Four keys on a compactor's handle panel must work with gloves and keep rain off the board beneath. One part should do for all four.

Origin at the panel's middle; z = 0 at the bezel's rim.
- Bezel: top face at z = 12, wall 2.5 mm. Holes on the centre line: 17.5 mm round at x = ±66, and 31.5 × 21.5 mm at x = ±22. These are their sizes at the wall's underside; they narrow upward by 2° per side.
- Board: top at z = 1, with a switch 4.3 mm high under the middle of each hole.
- Screw posts and lamps leave you a strip 180 mm long and 38 mm wide.

Each key should be easy to feel and return by itself. It must not press its switch when the panel shakes. Sun, frost and wet sand are normal. We need 2,000 a year.

Sealing, springing back and covering four switches all suit one piece of silicone, compression-moulded with even 1.5 mm walls.

The base is a hollow skirt, 160 × 32 mm, that fills the height between board and bezel, so it is held without fasteners.

The keys stand 2 mm above the bezel, to be felt through a glove. They are moulded 0.25 mm larger than their holes all round, and that squeeze keeps the water out. A squeezed key cannot slide, so its crown flexes instead.

Under each crown a 4 mm stem points at the switch. It ends 0.5 mm above it, so shaking does not press it. The stem widens upward by 2° per side, for the mould.

The model, in OpenSCAD:

```openscad
// Keypad.

$fn = 96;

DRAFT = 2;
PANEL_WALL = 2.5;
BEZEL = [252, 85, 12];
KEYS = [[-66, 18, 18], [-22, 32, 22], [22, 32, 22], [66, 18, 18]]; // neutral, direction, speed, arm: x, length, width
PANEL_BOARD_Z = 1;

KEYPAD = [160, 32];
KEYPAD_WALL = 1.5;
SWITCH_H = 4.3;

eps = 0.01;

// A rectangle with its corners cut off, at height z.
function clipped(length, width, cut, z) =
    let (x = length / 2, y = width / 2) [
        [x - cut, -y, z], [x, cut - y, z], [x, y - cut, z], [x - cut, y, z],
        [cut - x, y, z], [-x, y - cut, z], [-x, cut - y, z], [cut - x, -y, z],
    ];

// The keypad's outline, moved inward by inset.
function outline(inset, z) =
    // the cut corners move inward by the inset too
    let (cut = 3 - inset * (2 - sqrt(2)))
    clipped(KEYPAD[0] - 2 * inset, KEYPAD[1] - 2 * inset, cut, z);

module key_shape(key, by, z0, z1) {
    length = key[1];
    width = key[2];
    draft = (z1 - z0) * tan(DRAFT);

    // sunk by eps into the body below
    translate([key[0], 0, z0 - eps])
        if (length == width) {
            r = length / 2 + by;
            cylinder(h = z1 - z0 + eps, r1 = r, r2 = r - draft);
        } else {
            r = 4 + by;
            hull()
                for (sx = [-1, 1], sy = [-1, 1])
                    translate([sx * (length / 2 - 4), sy * (width / 2 - 4), 0])
                        cylinder(h = z1 - z0 + eps, r1 = r, r2 = r - draft);
        }
}

module keypad_body(wall, below = 0) {
    under = BEZEL[2] - PANEL_WALL;
    top = under - wall;
    draft = (top - PANEL_BOARD_Z) * tan(DRAFT);

    union() {
        polyhedron(
            points = concat(
                outline(wall, PANEL_BOARD_Z - below),
                outline(wall + draft, top)
            ),
            faces = concat(
                [[for (i = [0:7]) i], [for (i = [0:7]) 15 - i]],
                [for (i = [0:7]) let (j = (i + 1) % 8) [i, i + 8, j + 8, j]]
            )
        );
        for (key = KEYS)
            key_shape(key, -wall, top, BEZEL[2] + 2 - wall);
    }
}

peg_z = PANEL_BOARD_Z + SWITCH_H + 0.5;
peg_h = BEZEL[2] + 1 - peg_z;

module pegs() {
    for (key = KEYS)
        translate([key[0], 0, peg_z])
            cylinder(h = peg_h, r1 = 4 / 2, r2 = 4 / 2 + peg_h * tan(DRAFT));
}

union() {
    difference() {
        keypad_body(0);
        keypad_body(KEYPAD_WALL, below = eps);
    }
    pegs();
}
```
